The last axis of a welding robot turns on a hollow shaft, with the torch cable and its Ø21 swivel inside. Distances run back from the shaft's front face.

- Tool flange, on the front: bore Ø76 over the first 4 mm, six M5 screws on Ø63, a Ø4 pin on the same circle midway between two screws.
- A fixed ring of bore Ø80 surrounds the shaft from 5 to 12.
- Crossed roller bearing 60 × 90 × 13 from 12 to 25; spacer to 81; ball bearing 60 × 78 × 10 to 91.
- Crown gear behind: bore Ø58 from 91 to 100, then an M56 × 1.5 thread to 106.5. It also clamps the bearings. Two opposed M4 set screws in its hub bear on the shaft at 94.5.
- A fixed tube of bore Ø44 ends at 107.

Bending reaches 43 N m, twist 15 N m. The torch must return to its place after a change. 300 a year.

Both bearings, the spacer and the gear slide on from the back, so the diameters step down that way: Ø60 for both bearings, Ø58 for the gear's pilot, M56 for its thread. At the front a Ø69 shoulder stops the roller bearing's inner ring. The gear then draws bearings and spacer against it, and no separate nut is needed. The twist comes both ways and would unscrew the gear, so its two set screws lock it on the Ø58 seat. Tightened to 2 N m they press with about 2.5 kN each, and at a friction of 0.15 they hold 2 × 2,500 × 0.15 × 0.029 = 22 N m against the 15.

The bore is Ø50, which leaves a 5 mm wall under the bearings. 43 N m on that section is 43,000 / 11,000 = 4 MPa, so fits and thread decide the material. I use 42CrMo4, turned, with the bearing and gear seats ground.

The front flange is Ø75.96, just under the tool flange's bore, and clears the fixed ring by 2 mm. It has six M5 threads 7.5 deep and an H7 hole for the pin. Pilot and pin hole are held to 0.025 and 0.02 mm in position, because they put the torch back in place. The shaft is 106 long and stops 1 mm short of the tube.

The part in CadQuery (millimetres):

```python
"""J6 shaft, along z from the wrist's centre: its front face is at z = 134 and its back end at z = 28."""

import math
import cadquery as cq


def polar(radius, angle, centre=(0, 0)):
    return centre[0] + radius * math.cos(math.radians(angle)), centre[1] + radius * math.sin(math.radians(angle))


def ring(pcd, count, start=0, centre=(0, 0)):
    return [polar(pcd / 2, start + 360 * k / count, centre) for k in range(count)]


LEAD_IN = 0.5
PILOT_PLAY = 0.04  # comes off a spigot
PITCH = {3: 0.5, 4: 0.7, 5: 0.8, 6: 1, 8: 1.25, 10: 1.5, 16: 1.5, 24: 1.5, 56: 1}
TAP_DRILL = {3: 2.5, 4: 3.3, 5: 4.2, 6: 5, 8: 6.8, 10: 8.5}
NOSE_X = (102, 122)
CROWN_HUB = (68, 43, 58, 28)  # diameter, its end, pilot on the shaft, the end of the shaft
CROWN_THREAD = (56, 34)  # the crown gear is the lock nut of both bearings: its thread, and where that ends
ROLLER_BEARING = (60, 90, 13)  # crossed roller 6013
J6_BORE, J6_FLANGE = 50, (76, 134)
RED_SCREWS, RED_DOWEL = ring(63, 6), polar(31.5, 90)


def turned(profile):
    """Revolves a closed profile of (diameter, height) about z."""
    return cq.Workplane("XZ").polyline([(d / 2, z) for d, z in profile]).close().revolve(360, (0, 0), (0, 1))


def tapped(m, depth):
    """The cutter of a blind thread down from z = 0, with the tap drill's run-on and point."""
    core = TAP_DRILL[m]
    drilled = depth + 2 * PITCH[m]
    point = drilled + core / 2 * math.tan(math.radians(20))
    return turned([(0, 0), (m, 0), (m, -depth), (core, -depth), (core, -drilled), (0, -point)])


J6_SHAFT_D = ROLLER_BEARING[0]
BALL_X = CROWN_HUB[1]
CROWN_SEAT, CROWN_SEAT_X = CROWN_HUB[2] - 0.01, CROWN_THREAD[1] + 2
BACK, FRONT = CROWN_HUB[3], J6_FLANGE[1]
FLANGE_D, FLANGE_BACK = J6_FLANGE[0] - PILOT_PLAY, NOSE_X[1] + 1

shaft = turned([
    (J6_BORE, BACK + LEAD_IN),
    (J6_BORE + 2 * LEAD_IN, BACK),
    (CROWN_THREAD[0] - 2 * LEAD_IN, BACK),
    (CROWN_THREAD[0], BACK + LEAD_IN),
    (CROWN_THREAD[0], CROWN_SEAT_X),
    (CROWN_SEAT, CROWN_SEAT_X),
    (CROWN_SEAT, BALL_X + 0.5),
    (J6_SHAFT_D, BALL_X + 0.5),
    (J6_SHAFT_D, NOSE_X[1]),
    (69, NOSE_X[1]),
    (69, FLANGE_BACK),
    (FLANGE_D - 2 * LEAD_IN, FLANGE_BACK),
    (FLANGE_D, FLANGE_BACK + LEAD_IN),
    (FLANGE_D, FRONT - LEAD_IN),
    (FLANGE_D - 2 * LEAD_IN, FRONT),
    (J6_BORE + 2 * LEAD_IN, FRONT),
    (J6_BORE, FRONT - LEAD_IN),
])

front = cq.Workplane("XY", origin=(0, 0, FRONT))
thread = tapped(5, 7.5).val()
shaft = shaft.cut(front.pushPoints(RED_SCREWS).eachpoint(lambda place: thread.moved(place), True))
shaft = shaft.cut(front.pushPoints([RED_DOWEL]).circle(4 / 2).extrude(-6))

result = shaft
```
